Along each upper edge of a van's cargo box runs a rail that joins door posts and roof bows and carries a lifting side door.

Datum: the front post's front face, on top of the posts, at the van's middle.

- Posts: 60 mm long, centred at 30 and 2,147 behind the datum. Across the van they reach from 614 to 684 from the middle.
- Roof bows: 40 mm wide, their undersides 40 above the posts. They are centred at 30, 581, 1,131, 1,681 and 2,231, and end 634 from the middle.
- Cargo needs the space up to 614 from the middle; the roof skin begins at about 685.
- Door hinges pull with up to 1.6 kN, 51 mm from a post's face. Their axis is 675 from the middle and 50 below the posts' tops.
- Four runs of leads and air tubes, on a 16 mm pitch two by two, should go along the rail, protected from the cargo.

The box is aluminium. Dry inside, -20 to 55 °C. 2,000 a year.

A hollow rail can be structure and cable duct in one. I use 6063-T6 box section, which can be welded to the aluminium posts and bows, sawn square at both ends.

The 40 mm between posts and bows sets its height. At 40 mm wide it reaches from 614 to 654 mm from the middle: clear of the cargo, well inside the skin, and centred under the ends of the bows. With 2.5 mm walls the inside is 35 mm square, which takes the four runs. Both ends stay open for them. Sawn edges are sharp and would chafe the leads and tubes. So the inner edges are broken by 0.5 mm, and a rubber bush of 1 mm wall is glued into each end after welding. Its lip covers the edge, and it leaves 33 mm for the runs.

It is 2,251 mm long, from the front post's face to the last bow's rear edge. The hinges pull close to the posts, so bending is small: 1.6 kN x 51 mm = 82 N m, or 19 MPa. They also twist the rail, as their axis is 41 mm outside its middle and 70 below, 81 mm away: at most 1.6 kN x 81 mm = 130 N m, or 19 MPa of shear. Together that is up to 37 MPa, against about 65 that this alloy bears beside a weld.

The part in FreeCAD (millimetres):

```python
"""Cant rail.

z runs to the rear along the rail and x points up. The origin is the middle of its front end,
634 from the van's middle and 20 above the posts.
"""

import FreeCAD as App
import Part
from FreeCAD import Vector

DOOR_X0 = -545
DOOR_X1 = 1580
TUBE_WALL = 3
PROFILE = 40
SILL_H = 60
POST_X = (DOOR_X0 + 4, DOOR_X1 - 4)
SILL_X = (POST_X[0] - SILL_H / 2, POST_X[1] + 10)
BOW_X = (-541, 10, 560, 1110, 1660)
BOX_WALL = 2.5
MOUTH_EDGE = 0.5  # breaks the inner edges at both ends, where leads pass; a rubber bush is glued in there after welding


def rounded_bar(w, h, length, radius):
    """A solid bar along z, centred on the axis, with its long edges rounded."""
    bar = Part.makeBox(w, h, length, Vector(-w / 2, -h / 2, 0))
    long_edges = [e for e in bar.Edges if abs(e.CenterOfMass.z - length / 2) < 0.01]
    return bar.makeFillet(radius, long_edges)


def tube(w, h, length, wall=TUBE_WALL):
    """Feature: a box section along z, w along x."""
    outer = rounded_bar(w, h, length, wall + 1)
    inner = rounded_bar(w - 2 * wall, h - 2 * wall, length, 1)
    return outer.cut(inner)


CANT_L = BOW_X[-1] + PROFILE / 2 - SILL_X[0]
w = PROFILE
h = PROFILE
length = CANT_L
wall = BOX_WALL

part = tube(w, h, length, wall)
mouth_edges = [
    e
    for e in part.Edges
    if abs(e.CenterOfMass.z - length / 2) > length / 2 - 0.01
    and abs(e.CenterOfMass.x) < w / 2 - wall + 0.1
    and abs(e.CenterOfMass.y) < h / 2 - wall + 0.1
]
part = part.makeChamfer(MOUTH_EDGE, mouth_edges)

result = part
Part.show(result)
```
